- Takes drive from a central gear to one crankshaft of a robot reducer.
- Central gear: 57 teeth, module 1, 20 degrees, 7 mm wide, 48 mm away.
- Crank: external involute spline, 13 teeth, module 0.7, 20 degrees, profile shift 0.35 of the module, 11 mm over the tips. No play is allowed here.
- A second crank, with a like gear on the far side of the central one, must turn in step with this one. So a gear tooth must stand in line with a spline tooth of the crank.
- Two 1 mm shaft circlips hold the part, with their grooves 5 mm apart. Nothing may stand out much beyond the rear one, since another wheel turns close behind.
- Torque: 3.3 N m at full motor power, 12.4 N m momentary, both ways, at 780 rpm in grease.
- It must be possible to pull it off for service. A flange lies 3.5 mm in front of it, and the gap can be reached from the side.
- 10,000 a year.

A 48 mm centre distance with 57 teeth at module 1 leaves 39 teeth. At 12.4 N m the tooth force is 12.4/0.0195 = 636 N. On 6 mm of width that bends the root at about 636/(6 × 0.39) = 270 MPa, which carburised 16MnCr5 takes.

The gear is turned from bar, broached, then hobbed while held on its own spline, so teeth and spline line up. The spline is 0.02 mm tight on the tips, which centre it, and 0.01 mm on the flanks.

The hub is only 5 mm thick because a 20 mm recess sinks the rear circlip level with the teeth. Two plain 3 mm holes take a puller's M2.5 screws, which thread into a 3 mm plate slid into the gap in front of the gear and slotted to clear the front circlip.

The teeth are hobbed 0.045 mm thin, as hardening takes some of the play back.

The part in CadQuery (millimetres):

```python
"""Spur gear."""

from math import acos, cos, pi, radians, sin, tan
import cadquery as cq

EDGE = 0.5  # lead-in on seats, bores and hole mouths
SMALL_EDGE = 0.3
MODULE = 1
SPUR_TEETH = 39
PRESSURE_ANGLE, BACKLASH = 20, 0.045  # off each wheel's teeth as hobbed; hardening takes part of it back
CRANK_ANGLES = (0, 180)
SPUR_W = 6
SPUR_HUB_W = 5
SPUR_RECESS_D = 20
PULLER_CIRCLE, PULLER_D = 27, 3  # two holes for gripper and puller
SPLINE_TEETH = SPUR_TEETH // 3  # so the gear is in time however it goes on
SPLINE_D, SPLINE_MODULE, SPLINE_SHIFT = 11, 0.7, 0.35  # involute spline
HUB_MINOR, HUB_MAJOR, SPLINE_PRESS = 8.8, SPLINE_D - 0.02, 0.01  # tight on the tips, which centre the gear, and on the flanks


def polar(radius, angle):
    return radius * cos(radians(angle)), radius * sin(radians(angle))


def tip_diameter(module, teeth):
    return module * (teeth + 2)


def involute_teeth(module, teeth, tip_d, shift=0, backlash=BACKLASH):
    """Outline of a wheel with round roots and a tooth on +x."""
    alpha, pitch_r = radians(PRESSURE_ANGLE), module * teeth / 2
    root_r = pitch_r + (shift - 1.25) * module
    foot_r = max(root_r + module / 4, pitch_r * cos(alpha))

    def half_tooth(r):
        lean = acos(pitch_r * cos(alpha) / r)
        thickness = module * (pi / 2 + 2 * shift * tan(alpha)) - backlash
        return (thickness / 2 / pitch_r + tan(alpha) - alpha - tan(lean) + lean) * 180 / pi

    radii, step = (foot_r, (foot_r + tip_d / 2) / 2, tip_d / 2), 360 / teeth
    outline = cq.Workplane("XY").moveTo(*polar(foot_r, -half_tooth(foot_r)))
    for k in range(teeth):
        middle = k * step
        rising, falling = ([polar(r, middle + side * half_tooth(r)) for r in radii] for side in (-1, 1))
        outline = (
            outline
            .threePointArc(rising[1], rising[2])
            .threePointArc(polar(tip_d / 2, middle), falling[2])
            .threePointArc(falling[1], falling[0])
            .threePointArc(polar(root_r, middle + step / 2), polar(foot_r, middle + step - half_tooth(foot_r)))
        )
    return outline.close()


tip_d = tip_diameter(MODULE, SPUR_TEETH)
teeth = involute_teeth(MODULE, SPUR_TEETH, tip_d + MODULE / 4).extrude(SPUR_W)
hub_spline = involute_teeth(SPLINE_MODULE, SPLINE_TEETH, HUB_MAJOR, SPLINE_SHIFT, backlash=SPLINE_PRESS).extrude(SPUR_W)

result = (
    cq.Workplane("XY")
    .circle(tip_d / 2)
    .extrude(SPUR_W)
    .edges("%CIRCLE")
    .chamfer(SMALL_EDGE)
    .faces(">Z")
    .workplane(origin=(0, 0, 0))
    .circle(SPUR_RECESS_D / 2)
    .cutBlind(SPUR_HUB_W - SPUR_W)
    .faces(">Z")
    .workplane(origin=(0, 0, 0))
    .pushPoints([polar(PULLER_CIRCLE / 2, angle) for angle in CRANK_ANGLES])
    .cskHole(PULLER_D, PULLER_D + 2 * EDGE, 90)
    .faces("<Z")
    .workplane(origin=(0, 0, 0))
    .cskHole(HUB_MINOR, HUB_MINOR + 2 * SMALL_EDGE, 90)
    .intersect(teeth)
    .cut(hub_spline)
)
```
